A status light on a servo's circuit board has to be seen through a sloping wall of the cover. Design the piece that brings the light out and fills the opening.

- The wall slopes at 37 degrees and is 1.0 mm thick.
- The datum is the slope's top edge. Measured level from it, the opening runs from 2.1 to 4.3 mm; it is 5.2 mm wide.
- The board lies 6.0 mm below that edge. Keep 1 mm free above the board for the light.
- Under the slope there is a channel 8 mm wide.
- The outside must follow the slope, with no step to catch a finger.
- The piece must not come out through the opening.
- It is used indoors and carries no load beyond a fingertip.
- 50,000 pieces a year.

The piece must pass light and take the odd poke, so it is injection moulded in grey polycarbonate, which is tough and lets the light through while hiding the board.

It is a block of 5.0 x 2.0 mm at its foot, which leaves 0.1 mm a side in the opening. The top is cut at the wall's 37 degrees, so it lies flush. The foot ends 1.1 mm above the board, close to the light but clear of it.

An ear 1.0 mm wide on each side makes the piece 7.0 mm across inside, within the 8 mm channel. The ears are sloped to bear on the underside of the wall. They set the height and stop the window from leaving through the opening. It goes in from inside and is bonded, which also holds it against a push from outside. The sides taper by 0.6 degrees toward the outside for release from the mould.

The model, in CadQuery:

```python
"""Light window. The slope's top edge, the brief's datum, lies at y = 13.3, z = 0.4, and x = 0 is the middle of the opening.
z runs down toward the board, and the slope falls toward -y. The ramp is the sloping wall, the panel the level one at its top edge."""

import math
import cadquery as cq

WIDTH = 20
DRAFT = 0.6  # degrees, of the window's sides, which narrow toward the outside
WALL = 1.0
PANEL_Z = 0.4
BOARD_Z = 6.4
POCKET_Y, POCKET_LONG = 9.2, 8.2
PANEL_START = POCKET_Y + POCKET_LONG / 2
RAMP_ANGLE = 37
WINDOW, WINDOW_Y = (5.0, 2.0), 10.1
WINDOW_FOOT_Z, WINDOW_EAR = 5.3, (1.0, 1.5)
RAMP_SLOPE = math.tan(math.radians(RAMP_ANGLE))
RAMP_THICK = WALL / math.cos(math.radians(RAMP_ANGLE))  # measured along z


def band(wide, y0, y1):
    """A drafted block from the window's foot toward the outside (-z)."""
    return (
        cq.Workplane("XY", origin=(0, (y0 + y1) / 2, WINDOW_FOOT_Z))
        .rect(wide, y1 - y0)
        .extrude(-WINDOW_FOOT_Z, taper=DRAFT)
    )


def under_ramp(below=0.0, foot=BOARD_Z):
    """What lies under the ramp and the panel, from that far below their faces down to the foot."""
    top = min(below, WALL)
    knee, end = PANEL_START + (below - top) / RAMP_SLOPE, PANEL_START + 2 * WALL
    return (
        cq.Workplane("YZ")
        .polyline([
            (knee, PANEL_Z + top),
            (end, PANEL_Z + top),
            (end, foot),
            (knee - (foot - PANEL_Z - top) / RAMP_SLOPE, foot),
        ])
        .close()
        .extrude(WIDTH / 2, both=True)
    )


top_y = WINDOW_Y + WINDOW[1] / 2
# bear on the ramp's underside
ears = band(WINDOW[0] + 2 * WINDOW_EAR[0], top_y - WINDOW_EAR[1], top_y).intersect(under_ramp(RAMP_THICK))
window = band(WINDOW[0], WINDOW_Y - WINDOW[1] / 2, top_y).intersect(under_ramp()).union(ears)

result = window
```
